Each of a robot's two sliding tables runs on a bed that lies flat on a 10 mm deck; 600 beds are needed a year. Take u from mid-length, v from the centre line, z from the deck. End blocks stand 484 mm apart. Two 12 mm rails, 395 long, lie at v = ±33 on z = 5. Their blocks, 27 wide, pass at z = 8. The saddle's underside is at z = 18 and its legs start at v = ±51. Between the rails runs a belt with its clamp, from z = 3 up and within v = -14 to 3. A 23 mm pulley comes up through the deck at u = 218, and a 20 mm wide idler fork stands on the deck from u = -240 to -208. Stop blocks at u = ±219, v = 33 take about 550 N when the table hits a buffer. A home sensor is held by two M3 screws, 15 mm apart along u, at u = -216, v = -35; its lead goes down through bed and deck in a 6 mm hole at u = -234. The belt reaches up to z = 21. A fixed cover lies over the bed, its underside at z = 27, with skirts at v = ±58 to ±60 that hang down to z = 19. Fingers must be kept off the belt.

The deck gives the stiffness, so the bed only has to locate things. It is extruded in 6063-T6, 100 mm wide, sawn to 483 mm and machined from above in one set-up.

Under the rails it is 6 mm thick. The rail seats are cut 1 mm in, each with an edge to push the rail against, and 5 mm is left for M3 threads. The channel between them is 32 mm wide with a 2 mm floor, 1 mm below the belt clamp. Side walls of 2.5 mm rise to z = 17 and, together with the cover and its skirts, close the belt in; without the cover it lies open from above. They clear the saddle by 1 mm above and 1 mm beside.

Six M4 screws at v = ±21 hold it down, about 90 N each in a buffer strike. They are countersunk because the guide blocks pass 2 mm above them. At the front the floor is cut away 20.4 mm wide, so the fork stands on the deck and is guided while the belt is tensioned.

The model, in CadQuery:

```python
"""Y bed."""

import cadquery as cq

CLEAR = {3: 3.4, 4: 4.5, 5: 5.5, 8: 9.0}
CONE_D = {3: 6.8, 4: 9.0}
BASE_D = 500
SEAT_DEPTH = 1
PULLEY_WAY = 26
FORK_W = 20
FORK_PIN = 25
FORK_NOSE = 7
GUIDE_W, GUIDE_PITCH = 12, 25  # MGN12H
STOP_T = 12
STOP_SCREW_V = 7.5
BUFFER_L = 10
SENSOR_OUT = 13
SENSOR_PITCH = 15
WIRE_D = 6
END_T = 8
BED_W, BED_WALL, BED_WALL_H = 100, 2.5, 17  # with the cover, the walls keep fingers off the belt
BED_T, BED_CHANNEL, BED_FLOOR, Y_RAIL_V, Y_SENSOR_V = 6, 16, 2, 33, -35
BED_L = BASE_D - 2 * END_T - 1
BED_SCREWS = [(u, v) for u in (-170, 0, 170) for v in (-21, 21)]
SADDLE_L = 106

Y_TRAVEL, Y_MOTOR, Y_RAIL = 300, 218, 395
Y_RAILS = (-Y_RAIL_V, Y_RAIL_V)
Y_WIRE = (-234, Y_SENSOR_V)
Y_REACH = (Y_TRAVEL + SADDLE_L) / 2
Y_SENSOR = -(Y_REACH + SENSOR_OUT)
Y_STOPS = [end * (Y_REACH + BUFFER_L + STOP_T / 2) for end in (-1, 1)]


def both_sides(half):
    """An outline from its right half, drawn from the bottom up."""
    return [*half, *((-x, y) for x, y in reversed(half))]


def plate(length, width, radius, z0, z1, x=0, y=0):
    """A slab with round corners."""
    return (
        cq.Workplane("XY", origin=(x, y, z0))
        .box(length, width, z1 - z0, centered=(True, True, False))
        .edges("|Z")
        .fillet(radius)
    )


def rail_holes():
    """Holes along a rail; a 12 mm rail is screwed at every second one."""
    count = int(Y_RAIL // GUIDE_PITCH) + 1
    holes = [(k - (count - 1) / 2) * GUIDE_PITCH for k in range(count)]
    return [u for u in holes if int(abs(u) // GUIDE_PITCH) % 2]


rail_screws = [(u, v) for v in Y_RAILS for u in rail_holes()]
stop_screws = [(u, Y_RAIL_V + k * STOP_SCREW_V) for u in Y_STOPS for k in (-1, 1)]
sensor_screws = [(Y_SENSOR + k * SENSOR_PITCH / 2, Y_SENSOR_V) for k in (-1, 1)]

bed = (
    cq.Workplane("YZ")
    .polyline(both_sides([(BED_W / 2, 0), (BED_W / 2, BED_WALL_H), (BED_W / 2 - BED_WALL, BED_WALL_H),
                          (BED_W / 2 - BED_WALL, BED_T), (BED_CHANNEL, BED_T), (BED_CHANNEL, BED_FLOOR)]))
    .close()
    .extrude(BED_L / 2, both=True)
)

# Rail seats, each with a reference edge
for v in Y_RAILS:
    bed = bed.cut(plate(Y_RAIL + 8, GUIDE_W + 0.5, 3.5, BED_T - SEAT_DEPTH, BED_T, y=v + 0.25))

bed = bed.cut(plate(2 * (FORK_PIN + FORK_NOSE + 8), FORK_W + 0.4, 3.5, 0, BED_FLOOR, x=-BED_L / 2))  # guides the fork

# Threads for rails, stop blocks and sensor, then the ways for wire and pulley, and the bed screws
bed = (
    bed.copyWorkplane(cq.Workplane("XY", origin=(0, 0, BED_T)))
    .pushPoints(rail_screws + stop_screws + sensor_screws)
    .hole(3)
    .pushPoints([Y_WIRE])
    .hole(WIRE_D)
    .pushPoints([(Y_MOTOR, 0)])
    .hole(PULLEY_WAY)
    .pushPoints(BED_SCREWS)
    .cskHole(CLEAR[4], CONE_D[4], 90)
)

result = bed
```
